- Body of a wall-hung gas purifier, ports down. It sheds 40 to 58 W; aim for 50 C at the surface in a 20 C room. Width 115 mm at most.
- Datum: axis and front end. End plates, 89.6 mm across, 1.2 thick in front and 2 behind, have inner faces at 1.1 and 298.1. Behind the front one lies a carrier, 88 × 6. Three M4 screws at each end, radius 43, at 0, 120 and 240 degrees.
- Inside: a 75 mm can with air round it. Feet 20 wide stand 43 below the axis; M3 screws from below at 40, 49, 96, 105, 252 and 261. M4 earth stud at 292.
- Above, at 284: M12 fuse holder, 11 across its flats, with a 16 mm nut inside.
- Below: a 25 mm wide strip covers everything; M3 screws at 5 (±7), 30 and 295 (±9.5). A 5 mm wall screw enters at 15, hangs at 23, and pulls with up to 860 N.
- 500 a year.

One constant section serves nearly every neighbour, and 500 a year justify a die, so this is a 6063-T6 extrusion, sawn, milled and anodised.

The wall is 2.75 mm between a 94 mm root and an 88.5 mm bore. Thirty-six fins, 3 mm high, would add about 60% to the plain tube's surface. With 58 W it would still reach about 55 C, 5 K too much; at 50 C it would fall 8 to 10 W short. So the fins are 10 mm high, 114 mm across, and stand 12 degrees apart, twelve a side; those beside the flats stop at 5 mm, to stay off the wall. They add about 140%: some 0.07 m² more than the low fins, which at 4 W/m²K and 30 K sheds 8 W, and the wider outline radiates about 3 W more. That brings the housing to about 50 C.

Flats above and below are 5 mm thick. Their inner faces, 43 mm from the axis, seat the feet and the fuse holder's nut, and the lower one bears the wall screw's head. Countersinks keep the screws flush under the strip.

The end screws run in channels extruded with the section, open over 70 degrees towards the bore and threaded 11 mm deep. The end recesses are 1.1 and 1.9 mm deep, 0.1 less than the plates, so the screws clamp the plates. The fuse hole has flats 11.2 apart, which stop the holder turning.

CAD program (CadQuery, mm):

```python
"""Housing."""

from math import cos, hypot, radians, sin, sqrt, tan
import cadquery as cq

M3_CLEAR = 3.4
M4_CLEAR = 4.5
M4_CORE = 3.3
LENGTH, BORE_D, ROOT_D, FIN_D = 300, 88.5, 94, 114
FINS, FIN_PITCH, FIN_W = 12, 12, 2.2  # fins a side, degrees apart, thickness
LOW_FIN_D = 104  # across the fins beside the flats, which stay off the wall
FLAT_W, FLAT_OUT = 25.4, 48
FLAT_IN = 43  # seats the brackets and the fuse holder's nut
SCREW_R, SCREW_DEPTH = 43, 11  # the threads' depth
RIB_D, CHANNEL_GAP = 8, 70  # screw channels, open over so many degrees
RECESS_D, RECESS, REAR_RECESS = 90, 1.1, 1.9  # shallower than the plates, so that the screws clamp them
FUSE_Y = 284
FUSE_HOLE, FUSE_FLATS = 12.2, 11.2  # the flats keep the holder from turning
EARTH_Y, M3_SINK, M4_SINK = 292, 6.8, 9  # under the strip
STRIP_PAIRS = ((7, 5), (9.5, 30), (9.5, LENGTH - 5))  # x and y of its screws
KEYHOLE_L, HANG_D, HANG_HEAD = 8, 5.5, 10  # for one 5 mm wall screw; the purifier hangs ports down
KEYHOLE_Y = 15
STRIP_SCREWS = [(side * x, y) for x, y in STRIP_PAIRS for side in (-1, 1)]
PLATE_SCREWS = [(SCREW_R * cos(radians(a)), SCREW_R * sin(radians(a))) for a in (0, 120, 240)]
CARRIER_SEAT = 88.6
CARRIER_T = 6
BASE_Y = 60
CAN_Y = 116
SLEEVE_L = 105
PAD_T = 10
CAN_L = SLEEVE_L + 2 * PAD_T
SHIELD_Y = CAN_Y + CAN_L
FOOT_HOLES = (11, 20)
ANCHOR_FEET = [BASE_Y - h for h in FOOT_HOLES]
FOOT_SCREWS = [CAN_Y - h for h in FOOT_HOLES] + [SHIELD_Y + h for h in FOOT_HOLES]


def finned_body():
    span = FIN_PITCH * (FINS - 1)
    x = FLAT_W / 2
    y = sqrt((ROOT_D / 2) ** 2 - x**2)  # where the flats' sides leave the round
    body = (
        cq.Workplane("XZ")
        .moveTo(x, -FLAT_OUT)
        .lineTo(x, -y)
        .threePointArc((ROOT_D / 2, 0), (x, y))
        .lineTo(x, FLAT_OUT)
        .lineTo(-x, FLAT_OUT)
        .lineTo(-x, y)
        .threePointArc((-ROOT_D / 2, 0), (-x, -y))
        .lineTo(-x, -FLAT_OUT)
        .close()
        .extrude(-LENGTH)
    )
    for side in (0, 180):
        for tip_d, arc, count in ((FIN_D, span - 2 * FIN_PITCH, FINS - 2), (LOW_FIN_D, span, 2)):
            body = body.union(
                cq.Workplane("XZ")
                .polarArray(ROOT_D / 2, side - arc / 2, arc, count)
                .slot2D(tip_d - ROOT_D, FIN_W)
                .extrude(-LENGTH)
            )

    def rounded(edge):
        c = edge.Center()
        return abs(c.z) > FLAT_OUT - 0.1 or hypot(c.x, c.z) < ROOT_D / 2 + 0.1

    return body.edges("|Y").filter(rounded).fillet(0.4)


def turned(x, y, angle):
    c, s = cos(radians(angle)), sin(radians(angle))
    return x * c - y * s, x * s + y * c


def bore():
    r, rib, corner = BORE_D / 2, RIB_D / 2, 1.5
    flat = sqrt(r**2 - FLAT_IN**2)
    # centre of the rounding between the wall and a rib
    cx = ((r - corner) ** 2 + SCREW_R**2 - (rib + corner) ** 2) / (2 * SCREW_R)
    cy = sqrt((r - corner) ** 2 - cx**2)
    wall_x, wall_y = cx * r / (r - corner), cy * r / (r - corner)
    rib_x = SCREW_R + (cx - SCREW_R) * rib / (rib + corner)
    rib_y = cy * rib / (rib + corner)
    return (
        cq.Workplane("XZ")
        # rib at the side
        .moveTo(rib_x, -rib_y)
        .threePointArc((SCREW_R - rib, 0), (rib_x, rib_y))
        .tangentArcPoint((wall_x, wall_y), relative=False)
        # upper flat
        .threePointArc(turned(r, 0, 45), (flat, FLAT_IN))
        .lineTo(-flat, FLAT_IN)
        .threePointArc(turned(r, 0, 108), turned(wall_x, -wall_y, 120))
        # upper rib
        .tangentArcPoint(turned(rib_x, -rib_y, 120), relative=False)
        .threePointArc(turned(SCREW_R - rib, 0, 120), turned(rib_x, rib_y, 120))
        .tangentArcPoint(turned(wall_x, wall_y, 120), relative=False)
        .threePointArc((-r, 0), turned(wall_x, -wall_y, 240))
        # lower rib
        .tangentArcPoint(turned(rib_x, -rib_y, 240), relative=False)
        .threePointArc(turned(SCREW_R - rib, 0, 240), turned(rib_x, rib_y, 240))
        .tangentArcPoint(turned(wall_x, wall_y, 240), relative=False)
        # lower flat
        .threePointArc(turned(r, 0, 252), (-flat, -FLAT_IN))
        .lineTo(flat, -FLAT_IN)
        .threePointArc(turned(r, 0, -45), (wall_x, -wall_y))
        .tangentArcPoint((rib_x, -rib_y), relative=False)
        .close()
        .extrude(-LENGTH)
    )


def channel_mouths():
    mouth = RIB_D * tan(radians(CHANNEL_GAP / 2))
    return (
        cq.Sketch()
        .parray(SCREW_R, 0, 360, 3)
        .polygon([(0, 0), (-RIB_D, mouth), (-RIB_D, -mouth), (0, 0)])
        .reset()
    )


def fuse_hole():
    r, flat, corner = FUSE_HOLE / 2, FUSE_FLATS / 2, 3
    x = sqrt((r - corner) ** 2 - (flat - corner) ** 2)  # half of the flat left between the corners
    side_x, side_y = x * r / (r - corner), (flat - corner) * r / (r - corner)
    return (
        cq.Workplane("XY", origin=(0, FUSE_Y, FLAT_OUT))
        .moveTo(-x, flat)
        .lineTo(x, flat)
        .tangentArcPoint((side_x, side_y), relative=False)
        .threePointArc((r, 0), (side_x, -side_y))
        .tangentArcPoint((x, -flat), relative=False)
        .lineTo(-x, -flat)
        .tangentArcPoint((-side_x, -side_y), relative=False)
        .threePointArc((-r, 0), (-side_x, side_y))
        .tangentArcPoint((-x, flat), relative=False)
        .close()
        .extrude(-10)
    )


housing = (
    finned_body()
    .cut(bore())
    .cut(cq.Workplane("XZ").pushPoints(PLATE_SCREWS).circle(M4_CORE / 2).extrude(-LENGTH))
    .cut(cq.Workplane("XZ").placeSketch(channel_mouths()).extrude(-LENGTH))
    .cut(cq.Workplane("XZ").circle(CARRIER_SEAT / 2).extrude(-RECESS - CARRIER_T))  # the port carrier's seat
)
for end, inward, recess, seat in ((0, -1, RECESS, RECESS + CARRIER_T), (LENGTH, 1, REAR_RECESS, REAR_RECESS)):
    for places, d, depth in (([(0, 0)], RECESS_D, recess), (PLATE_SCREWS, M4_CLEAR, seat), (PLATE_SCREWS, 4, seat + SCREW_DEPTH)):
        housing = housing.cut(
            cq.Workplane("XZ", origin=(0, end, 0)).pushPoints(places).circle(d / 2).extrude(inward * depth)
        )

housing = housing.cut(fuse_hole())

# the lower flat, seen from below
underside = cq.Workplane(cq.Plane(origin=(0, 0, -FLAT_OUT), xDir=(-1, 0, 0), normal=(0, 0, -1)))
housing = housing.copyWorkplane(underside).pushPoints(STRIP_SCREWS).hole(3, 10)  # M3
for places, hole, sink in ((ANCHOR_FEET + FOOT_SCREWS, M3_CLEAR, M3_SINK), ([EARTH_Y], M4_CLEAR, M4_SINK)):
    housing = housing.pushPoints([(0, y) for y in places]).cskHole(hole, sink, 90, 10)

# keyhole
housing = (
    housing.pushPoints([(0, KEYHOLE_Y)])
    .hole(HANG_HEAD, 10)
    .pushPoints([(0, KEYHOLE_Y + KEYHOLE_L / 2)])
    .slot2D(KEYHOLE_L + HANG_D, HANG_D, 90)
    .cutBlind(-10)
)

result = housing
```
